A gait trainer senses heel and toe contact under the patient's shoe. Between its rigid footplate and a 2 mm leather insole lies a layer that fills the space round the sensors. Design this layer; 120 a year, left and right.

Datum: middle line of the plate, Y forward from below the ankle.

- Plate outline, half width at Y (corner radius): 48 at −100 (42), 48 at 20 (150), 55 at 60 (100), 55 at 150 (90), 40 at 212 (42). The plate is 8 thick and has through windows, one of them at X −42 to 12, Y −20 to 16. Under the sensors it is solid.
- Sensors: Ø20 × 2 at Y −62 and 138, each with a Ø10 button 0.5 higher.
- The shoe's load, up to 834 N, should go through the sensors and not round them.
- Two Ø1.2 leads per sensor run to a socket beside this outline at X 66, Y −10. They must not be pinched.
- Indoors, under shoes.

The layer must be as high as the sensors' bodies yet carry little, so it is 2 mm foam. The buttons stand 0.5 mm above it and meet the insole first. So they show contact, but not the whole load: a soft sole also rests on the foam between them, and that share goes round the sensors. This misses the brief. For the whole load to go through sensors, the insole must lie on two stiff plates that meet under the arch, each on four such sensors near its corners. The plates must sag by less than the 0.5 mm down to the foam, the footplate must be solid under every sensor, and this layer needs holes and slots for the added ones. The brief gives only two sensors, so the lead engineer must choose: six more sensors and the two plates, or two sensors that show contact but not the whole load.

Its outline follows the plate, so the insole is supported to the edge. Holes of Ø22 leave 1 mm round each sensor.

The leads lie in slots cut right through, with 0.8 mm above them. A slot 10 wide joins the two sensors and holds a pair of leads side by side. From Y −10 a slot 13 wide runs out to the edge. All four leads lie next to each other there, 0.4 mm apart, and take 6 mm. A Ø18 hole where the slots meet lets the leads turn without a sharp bend.

Slots 5 and 7 wide would hold the leads, but with only foam beside them the leads could be pinched. A soft sole sags between the buttons, which are 200 mm apart, and squeezes the foam by more than the 0.8 mm above the leads. So each slot has room for an aluminium strip 3 wide and 1.5 high along each side, which leaves 4 and 7 mm for the leads. The plate's designer is asked to glue these strips on wherever the plate is solid under the slots. The strips stand 0.3 mm higher than the leads and 1 mm lower than the buttons. A sole that sags by this 1 mm rests on them, and that share of its load goes round the sensors too. Over the plate's windows the leads can give way downward and need no strips. The Ø18 hole lies over such a window.

Everything is a through cut, so one pass on the laser makes it from sheet without a die. The outline is symmetrical, and the same piece turned over serves the other foot.

The model below is drawn for the brief's two sensors. The strips belong to the plate. The two stiff plates, and the holes and slots for six more sensors, wait for the lead engineer's choice.

The model, in build123d:

```python
"""Underlay."""

import math
from functools import cache
from build123d import *

UNDERLAY_T = 2
HEEL_HALF, BALL_HALF = 48, 55
SOLE = [(HEEL_HALF, -100, 42), (HEEL_HALF, 20, 150), (BALL_HALF, 60, 100), (BALL_HALF, 150, 90), (40, 212, 42)]  # corners of one side, with their radii
SENSOR_AT = (-62, 138)
SENSOR_D = 20
SOLE_SOCKET = (66, -10)
STRIP_W = 3  # hard strips on the plate, along both sides of the leads, keep the shoe off them
ADD = Mode.ADD
CUT = Mode.SUBTRACT


def posts(points, d, z0, z1, mode=ADD, at=Plane.XY):
    add([at * Pos(*p, min(z0, z1)) * Solid.make_cylinder(d / 2, abs(z1 - z0)) for p in points], mode=mode)


def bores(points, d, z0, z1, at=Plane.XY):
    posts(points, d, z0, z1, CUT, at)


def prism(face, z0, z1, mode=ADD, at=Plane.XY):
    add([at * Pos(0, 0, z0) * Solid.extrude(f, (0, 0, z1 - z0)) for f in face.faces()], mode=mode)


def slab(x0, x1, y0, y1, z0, z1, r=0, mode=ADD, at=Plane.XY):
    prism(pane(x0, x1, y0, y1, r), z0, z1, mode, at)


def route(corners, closed=False):
    """Lines and tangent arcs past (x, y, radius) corners."""
    points, edges, arcs = [Vector(c[0], c[1]) for c in corners], [], []
    for k, (p, c) in enumerate(zip(points, corners)):
        r = c[2] if len(c) > 2 and (closed or 0 < k < len(points) - 1) else 0
        if not r:
            arcs.append((p, None, p))
            continue
        back, on = (points[k - 1] - p).normalized(), (points[(k + 1) % len(points)] - p).normalized()
        half = math.acos(back.dot(on)) / 2
        arcs.append((p + back * (r / math.tan(half)), p + (back + on).normalized() * (r / math.sin(half) - r), p + on * (r / math.tan(half))))
    for k, (start, middle, end) in enumerate(arcs):
        if middle is not None:
            edges.append(Edge.make_three_point_arc(start, middle, end))
        if (closed or k < len(arcs) - 1) and (end - arcs[(k + 1) % len(arcs)][0]).length > 1e-6:
            edges.append(Edge.make_line(end, arcs[(k + 1) % len(arcs)][0]))
    return edges


def upward(face):
    return face if face.normal_at().Z > 0 else -face


def outline(corners, r=0):
    """A flat face inside corners that are rounded by their own radius, or by r."""
    return upward(Face(Wire(route([c if len(c) > 2 else (*c, r) for c in corners], closed=True))))


def both_sides(corners):
    """The corners of the +X side, and their mirror images."""
    return [*corners, *[(-c[0], *c[1:]) for c in reversed(corners) if c[0]]]


def pane(x0, x1, y0, y1, r=0):
    return outline([(x0, y0), (x1, y0), (x1, y1), (x0, y1)], r)


def sole():
    return outline(both_sides(SOLE))


@cache
def make_underlay():
    """Soft, so that the shoe presses on the sensors first; it has the ways of their leads and of the strips beside them. Z = 0 is its middle."""
    t, y = UNDERLAY_T / 2, SOLE_SOCKET[1]
    with BuildPart() as p:
        prism(sole(), -t, t)
        bores([(0, along) for along in SENSOR_AT], SENSOR_D + 2, -t, t)
        slab(-2 - STRIP_W, 2 + STRIP_W, *SENSOR_AT, -t, t, mode=CUT)
        slab(0, BALL_HALF, y - 3.5 - STRIP_W, y + 3.5 + STRIP_W, -t, t, mode=CUT)
        bores([(0, y)], 18, -t, t)
    return p.part


result = make_underlay()
```
